This part is the main structure of a 60 g indoor quadcopter, and 3,000 are needed a year. Measured from its centre, four rubber motor mounts sit on an 85 mm circle at 45 degrees to the nose; each snaps into an 11 mm hole in a 1.5 mm thick edge and has lips 14.2 mm across. Three hexagonal posts, 4 mm across flats with M2 threads, stand on top 18 mm from the centre, at the nose and both sides, and are screwed from below, while a flat cell hangs underneath in a band that must pass through the part. Each motor lifts 0.35 N, and a hard landing pushes up on any one of them with 6 N.

The landing decides the section. I rout the part from 1.5 mm phenolic laminate, which fits the mounts and insulates. The arms are 4.5 mm wide at the waist, 26 mm out, and flare on 32 mm radii. The worst free section sees 6 × 20.5 / (5 × 1.5² / 6) = 66 MPa, about half of the expected strength.

Each arm ends in a 14.3 mm ring, which backs the lips fully and leaves a 1.65 mm wall round the 11 mm hole. A 0.3 mm chamfer on the hole's upper edge eases the rubber in.

Short tapered ears carry 2.2 mm holes for the posts. A fourth ear, at the tail, is spare. Four triangular windows pass the band and save mass, with 1.2 mm corner radii that a small cutter can follow. They leave a 4 mm strip along each arm's line near the centre, so the root needs a load test.

CAD program (CadQuery, mm):

```python
"""Base."""

import math
import cadquery as cq

SHEET = 1.5
WINDOW_R = 1.2  # corners of all windows
LEAD_IN = 0.3  # chamfer at the upper edge of the ring bores
SCREW_HOLE = 2.2
WHEELBASE, ARM_ANGLE = 85, 45
ARM_WAIST, WAIST_AT, FLANK_R = 4.5, 26, 32
RING_D, RING_BLEND = 14.3, 3
RING_BORE = 11
EAR_AT = 18  # the ear holes take the posts; the buyer's controller is taped to the base between them, on foam
END_EAR_R, END_EAR_TAPER, END_EAR_BLEND = 2.6, 22, 4
SIDE_EAR_R, SIDE_EAR_TAPER, SIDE_EAR_BLEND = 2.5, 6, 2.2
END_WINDOW_FROM, END_WINDOW_TO = 3.5, 12
SIDE_WINDOW_FROM, SIDE_WINDOW_TO = 2.2, 9.4
MOTOR_AT = WHEELBASE / 2


def ear_apex(radius, taper):
    """Where the flanks of an ear would meet, if its round end is centred on the ear hole."""
    return EAR_AT + radius / math.sin(math.radians(taper))


def ear(radius, taper, root):
    """A tapered ear of the base, along +x from root."""
    apex = ear_apex(radius, taper)
    half = (apex - root) * math.tan(math.radians(taper))
    corners = [(root, -half), (apex, 0), (root, half), (root, -half)]
    return cq.Sketch().polygon(corners).vertices(">X").fillet(radius).reset()


def window(apex, edge):
    """A right-angled triangular window along +x."""
    half = edge - apex
    corners = [(apex, 0), (edge, -half), (edge, half), (apex, 0)]
    return cq.Sketch().polygon(corners).vertices().fillet(WINDOW_R).reset()


flank_y = ARM_WAIST / 2 + FLANK_R
arm = (
    cq.Sketch()
    .push([(MOTOR_AT / 2, 0)])
    .rect(MOTOR_AT, RING_D)
    .reset()
    .push([(WAIST_AT, -flank_y), (WAIST_AT, flank_y)])
    .circle(FLANK_R, mode="s")
    .reset()
    .push([(MOTOR_AT, 0)])
    .circle(RING_D / 2)
    .reset()
    .clean()
    .vertices()
    .filter(lambda v: WAIST_AT < v.X < MOTOR_AT - RING_BLEND)
    .fillet(RING_BLEND)
    .reset()
)
end_ear = ear(END_EAR_R, END_EAR_TAPER, END_WINDOW_FROM)
side_ear = ear(SIDE_EAR_R, SIDE_EAR_TAPER, SIDE_WINDOW_FROM)
end_window = window(END_WINDOW_FROM, END_WINDOW_TO)
side_window = window(SIDE_WINDOW_FROM, SIDE_WINDOW_TO)

# Arms and ears, blended at their roots
plan = cq.Sketch()
for i in range(4):
    plan = plan.face(arm, angle=ARM_ANGLE + 90 * i)
plan = (
    plan.face(end_ear)
    .face(end_ear, angle=180)
    .face(side_ear, angle=90)
    .face(side_ear, angle=270)
    .clean()
    .reset()
    .vertices()
    .filter(lambda v: abs(v.Y) < abs(v.X) < EAR_AT)
    .fillet(END_EAR_BLEND)
    .reset()
    .vertices()
    .filter(lambda v: abs(v.X) < abs(v.Y) < EAR_AT)
    .fillet(SIDE_EAR_BLEND)
    .reset()
)
base = cq.Workplane("XY").placeSketch(plan).extrude(SHEET)

# Four windows, which also take the cell's band
windows = (
    cq.Sketch()
    .face(end_window)
    .face(end_window, angle=180)
    .face(side_window, angle=90)
    .face(side_window, angle=270)
)
base = base.cut(cq.Workplane("XY").placeSketch(windows).extrude(SHEET))

# Grommet seats and ear holes
base = (
    base.faces(">Z")
    .workplane(origin=(0, 0, SHEET))
    .polarArray(MOTOR_AT, ARM_ANGLE, 360, 4)
    .cskHole(RING_BORE, RING_BORE + 2 * LEAD_IN, 90)
    .polarArray(EAR_AT, 0, 360, 4)
    .hole(SCREW_HOLE)
)

result = base
```
